We need 5,000 a year of the middle segment of a ring finger, for a life-size hand that is posed by hand. Its two hinge axes are parallel and 26 mm apart. At each end it holds a joint tongue: a slice of a 12 mm ball with a tenon 4.5 mm thick along the pin and 7 mm high, which ends 10.3 mm from the hinge's axis. A gate stub up to 0.4 mm long may stand on the tenon's end. Each tongue is pinned between the cheeks of a fork that is fixed in the neighbouring segment. The cheeks fill out the 12 mm ball and turn inside this segment's end, with 0.25 mm of play all round.

The segment before it has a rim bevelled by 43 degrees on the palm side and almost square on the back; that joint should bend 99 degrees and stop near straight. The fingertip's rim leans 32 degrees on the palm side and 10 on the back, and that joint should bend about 69 degrees inward and 33 back. Each joint may carry 0.09 N m.

With the same tongue at both ends, the segment gets two equal sockets. It is moulded in PVC, cored from both ends. Each socket is 4.6 by 7.1 mm, which leaves 0.05 mm a side for cement, and the tenon stops on its floor. A 3 mm dimple in that floor clears the gate stub. The solid middle between the dimples is 4.6 mm long.

The rims do the stopping. Towards the knuckle the palm side is bevelled by 56 degrees, which adds up to 99 with its neighbour's 43, and the back is left almost square. Towards the tip the bevels are 36 and 21 degrees, so the joint also bends backward. The finger tapers from about 16 to 14.4 mm wide. Beside the far ball that leaves a wall of about 0.9 mm, the thinnest place. The rims' outer edges are rounded by 0.3 mm.

CAD program (build123d, mm):

```python
"""Ring medial."""

from collections import namedtuple
from math import copysign, cos, pi, radians, sin, tan
from build123d import *

PLAY = 0.25  # round what moves in a moulded socket
GLUE_GAP, WRIST_GLUE_GAP = 0.05, 0.1  # round a peg or tenon that is cemented, and round the larger peg of the wrist
SLICE_PLAY = 0.2  # between the cheeks of a fork and its tongue
RIM_GAP = 0.15  # from a hinge's axis to the rim beside it
LEAD_IN = 0.5
GATE_ROOM, GATE_DIMPLE = 0.4, 3  # left free for the stub of a gate: how deep, and how wide in a socket's floor
DRAFT, POCKET_DRAFT = 1, 3
FAR = 60  # reach of a cut that goes right through
Pin = namedtuple("Pin", "d length bore")  # d: of its holes
HINGE_PIN = Pin(4, 10, 1.6)
SMALL_PIN = Pin(4, 8, 1.7)
WRIST_PIN = Pin(6, 16, 3)
Core = namedtuple("Core", "ball cheek slice collar peg tenon pin floor")
LARGE = Core(14, 14, 4.5, (10.5, 7, 9.5), (7, 5, 15), (7.5, 11.2), HINGE_PIN, 5)
MEDIUM = Core(12, 12, 4.5, (9, 7, 8.5), (6, 5, 14), (7, 10.3), HINGE_PIN, 4.5)
SMALL = Core(10, 10, 4, (7.5, 5.5, 7.5), (5, 4, 12), (6, 9.6), SMALL_PIN, 3.6)
KNUCKLE = Core(12, 8.4, 5.5, (10, 7, 9), (7, 5, 15), None, HINGE_PIN, 4.5)
WRIST = Core(20, 20, 5.5, (14, 7, 13), (10, 5, 23), None, WRIST_PIN, 8)
TENON_CORNER = 1
MIDDLE_JOINT_RIMS = (DRAFT, 43), (DRAFT, 56)
END_JOINT_RIMS = (21, 36), (10, 32)
Segment = namedtuple("Segment", "length rows")
Tip = namedtuple("Tip", "length rows nail_from nail_width")
Digit = namedtuple("Digit", "cores segments pad bends")  # pad: where the one under the first segment ends, and how proud it stands
DIGITS = {
    "Index": Digit((KNUCKLE, LARGE, MEDIUM), (
        Segment(38.4, [(-1, 8.2, 8.6, 7.2), (7, 8.6, 9.7, 7.7), (18, 8.3, 9.3, 8), (30, 8.2, 8.6, 8.1), (39.4, 8.5, 8.3, 8.3)]),
        Segment(23.5, [(-1, 8.5, 8.3, 8.3), (7, 8.1, 8.2, 7.8), (16, 7.6, 7.8, 7.3), (24.5, 7.5, 7.2, 7.2)]),
        Tip(24.4, [(-1, 7.4, 7.2, 7.3), (5, 7.5, 7.4, 6.7), (11, 7.1, 7, 5.8), (16.5, 6.3, 6, 4.9)], 9.8, 9.2)), (13, 0.4), (-29, 0, 29.5)),
    "Middle": Digit((KNUCKLE, LARGE, MEDIUM), (
        Segment(39.6, [(-1, 8.3, 8.6, 7.2), (7, 8.7, 9.8, 7.7), (18, 8.8, 9.4, 8), (30, 8.7, 8.6, 8.2), (40.6, 8.8, 8.4, 8.4)]),
        Segment(26, [(-1, 8.8, 8.4, 8.4), (8, 8.4, 8.3, 8), (18, 8.1, 7.9, 7.4), (27, 8.1, 7.4, 7.3)]),
        Tip(28.1, [(-1, 8, 7.3, 7.3), (6, 7.9, 7.8, 6.7), (13, 7.6, 7.6, 5.9), (19.5, 6.8, 6.6, 5.1)], 13.4, 10.6)), (14, 0.9), (-31.2, 15.5, 7.5)),
    "Ring": Digit((KNUCKLE, MEDIUM, MEDIUM), (
        Segment(36.3, [(-1, 7.9, 8.4, 7.1), (7, 8.1, 9.6, 7.5), (17, 8.1, 9.4, 7.6), (27, 8, 8.9, 7.6), (37.3, 8, 8.2, 7.8)]),
        Segment(26, [(-1, 8, 8.2, 7.8), (8, 7.5, 7.7, 7.3), (17, 7.1, 7.2, 7.1), (27, 7.2, 7.1, 7.2)]),
        Tip(25.8, [(-1, 7.2, 7.1, 7.3), (5, 7.1, 7.3, 6.6), (11, 6.7, 6.9, 5.6), (17.8, 5.8, 5.8, 4.4)], 11.2, 8.2)), (14.5, 2), (-6.5, 0, 6.6)),
    "Little": Digit((KNUCKLE, SMALL, SMALL), (
        Segment(31.1, [(-1, 7.4, 7.6, 7.2), (6.5, 7.5, 8.4, 7.1), (15, 7.3, 8.2, 6.8), (23.5, 7, 7.4, 6.7), (32.1, 6.8, 6.8, 6.7)]),
        Segment(21.2, [(-1, 6.7, 6.7, 6.6), (7, 6.5, 6.6, 6.4), (14.5, 6.3, 6.4, 6.2), (22.2, 6.3, 6.2, 6.2)]),
        Tip(21.7, [(-1, 6.3, 6.2, 6.3), (4.5, 6.2, 6.3, 5.7), (9.5, 5.9, 6, 5), (14, 5.4, 5.3, 4.3)], 10, 7.2)), (12, 0.9), (36, 5.1, 7.7)),
    "Thumb": Digit((LARGE, MEDIUM), (
        Segment(31, [(-1, 8.8, 9, 8.2), (6.5, 9.3, 9.2, 8.2), (15, 9, 10, 7.3), (24, 8.5, 9.4, 6.9), (32, 7.8, 7.4, 7.2)]),
        Tip(32, [(-1, 8.4, 9, 7.3), (5.5, 9.2, 10.3, 6.5), (13, 8.9, 9.7, 5.6), (21, 7.8, 8, 4.9)], 13, 12)), (11.5, 0.6), (3, -19.9)),
}
FULLNESS = 2.2  # of a finger's section: 2 is an ellipse
RIM_EDGE = 0.3  # the radius on a rim
CORE_WEB, TIP_WALL = 2, 5  # between two cores; ahead of the one in a tip
BACKWARD = Rot(Z=180)
ALONG_X = Rot(Y=90)


def oval(x, y0, y1, z0, z1, fullness=2.0, count=16, swell=lambda x, y: 0):
    """A section across x, begun on the palm side. It is widest at z = 0, where its mould parts."""
    bulge = lambda v: copysign(abs(v) ** (2 / fullness), v)
    points = [((y0 + y1 + (y1 - y0) * bulge(sin(t))) / 2, bulge(cos(t))) for t in (2 * pi * k / count for k in range(count))]
    return section(x, [(y, z0 * down if down > 0 else -(z1 + swell(x, y)) * down) for y, down in points])


def section(x, points):
    return Face(Wire([Edge.make_spline([Vector(x, y, z) for y, z in points], periodic=True, parameters=list(range(len(points) + 1)))]))


def prism(place, outline, z0, z1, mode=Mode.SUBTRACT):
    with BuildSketch(Plane(place).offset(z0)) as sketch:
        Polygon(*outline, align=None)
    extrude(sketch.sketch, z1 - z0, dir=Plane(place).z_dir, mode=mode)


def round_cut(place, d, depth, mode=Mode.SUBTRACT):
    with BuildSketch(Plane(place)) as sketch:
        Circle(d / 2)
    extrude(sketch.sketch, depth, mode=mode)


def rim(place, back, palm, mode=Mode.SUBTRACT):
    """Cuts off what lies behind a joint, and bevels the rim above and below its axis."""
    edge = [(RIM_GAP + 25 * tan(radians(back)), 25), (RIM_GAP, 0), (RIM_GAP + 25 * tan(radians(palm)), -25)]
    prism(place * Rot(X=90), [(-25, 25), *edge, (-25, -25)], -FAR, FAR, mode)


def tenon(place, wide, high, end, gap=0.0, mode=Mode.ADD):
    with BuildSketch(Plane(place * Plane.YZ.location)) as sketch:
        RectangleRounded(wide + 2 * gap, high + 2 * gap, TENON_CORNER + gap)
    extrude(sketch.sketch, end, mode=mode)


def ball_seat(place, core, grown, mode):
    with Locations(place * ALONG_X):
        Sphere(core.ball / 2 + PLAY + grown, mode=mode)


def fork_seat(place, core, depth=0, grown=0.0, mode=Mode.SUBTRACT):
    """The collar's end stops on the step. Past the peg the socket runs on to the depth, to core the piece."""
    wide, high, end = core.peg
    ball_seat(place, core, grown, mode)
    tenon(place, *core.collar[:2], core.collar[2] + grown, SLICE_PLAY / 2 + grown, mode)
    tenon(place, wide, high, end + LEAD_IN + grown, (WRIST_GLUE_GAP if core == WRIST else GLUE_GAP) + grown, mode)
    if depth > end + 2 * LEAD_IN:
        with BuildSketch(Plane(place * Plane.YZ.offset(end).location)) as sketch:
            RectangleRounded(wide - LEAD_IN + 2 * grown, high - LEAD_IN + 2 * grown, 1.5 * TENON_CORNER)
        extrude(sketch.sketch, depth - end + grown, taper=POCKET_DRAFT, mode=mode)


def tongue_seat(place, core, grown=0.0, mode=Mode.SUBTRACT):
    """The tenon stops on its floor."""
    high, end = core.tenon
    ball_seat(place, core, grown, mode)
    tenon(place, core.slice, high, end + grown, GLUE_GAP + grown, mode)
    round_cut(place * ALONG_X, GATE_DIMPLE + 2 * grown, end + GATE_ROOM + grown, mode)


def skin(rows, **more):
    return [oval(x, -half, half, -pad, back, FULLNESS, **more) for x, half, pad, back in rows]


def round_rim(part, place):
    """Rounds the outer edge of the two faces that were cut at a joint."""
    faces = part.faces().filter_by(GeomType.PLANE).sort_by_distance(place.position)[:2]
    fillet([edge for face in faces for edge in face.edges().filter_by(GeomType.LINE, reverse=True)], RIM_EDGE)


def seats(digit, k, grown=0.0, mode=Mode.SUBTRACT, ends=(0, 1)):
    """The sockets of a digit's segment k, at its near and its far end."""
    cores, segments, *_ = DIGITS[digit]
    length, thumb = segments[k].length, digit == "Thumb"
    if k == len(segments) - 1:
        return fork_seat(Pos(), cores[k], length - TIP_WALL, grown, mode)
    for end in ends:
        place, core = Pos(length) * BACKWARD if end else Pos(), cores[k + end]
        if k or thumb and end:
            tongue_seat(place, core, grown, mode)
        else:
            fork_seat(place, core, length - CORE_WEB - cores[1].tenon[1] if thumb else (length - CORE_WEB) / 2, grown, mode)


digit = "Ring"

_, (_, segment, _), *_ = DIGITS[digit]
with BuildPart() as part:
    loft(skin(segment.rows))
    for place, angles in ((Pos(), MIDDLE_JOINT_RIMS[1]), (Pos(segment.length) * BACKWARD, END_JOINT_RIMS[0])):
        rim(place, *angles)
        round_rim(part, place)
    seats(digit, 1)

result = part.part
```
